- Job: close the outer side of an idler wheel's bearing against abrasive dust, and pass the axle nut's clamping force to the bearing. The wheel belongs to the track of a digging robot.
- Bearing: a sealed 608 on an 8 mm axle, its face flush with the wheel's. The inner ring is 12.5 mm across outside and stands still; the outer ring begins at 13.1 mm and turns with the wheel.
- Wheel: the mouth of the bearing seat is 22.9 mm across.
- Nut: M8, 13 mm across flats, clamping with up to 5 kN. A split pin behind it leaves 3.5 mm along the axle for this piece.

Four are needed a year, for a workshop that makes one robot.

The piece must press on a ring that stands still while it covers one that turns, so it needs a step. A boss 12 mm across and 1 mm high bears on the inner ring only. Behind it a 24 mm disc reaches just past the 22.9 mm mouth of the seat and leaves a 1 mm gap to the turning wheel. That gap is a shield, not a seal, so it relies on the bearing's own seals for the finest dust.

With a 1.5 mm disc the whole is 2.5 mm thick and fits the 3.5 mm available. The boss's face, 50 mm² after its chamfer, takes the nut's 5 kN at about 100 MPa, well below what 6061 bears.

It is turned from bar, with an 8.1 mm bore, and anodised black.

The part in CadQuery (millimetres):

```python
"""Idler washer."""

import cadquery as cq

SMALL_BEARING = (8, 22, 7)
WASHER_T = 2.5

d = 24
bore = SMALL_BEARING[0] + 0.1
lead = 0.3

# Radius and height of a turned piece's corners.
points = [
    (bore / 2, 0),
    (12 / 2 - lead, 0),
    (12 / 2, lead),
    (12 / 2, 1),
    (d / 2, 1),
    (d / 2, WASHER_T - lead),
    (d / 2 - lead, WASHER_T),
    (bore / 2, WASHER_T),
]

result = cq.Workplane("XZ").polyline(points).close().revolve(360, (0, 0, 0), (0, 1, 0))
```
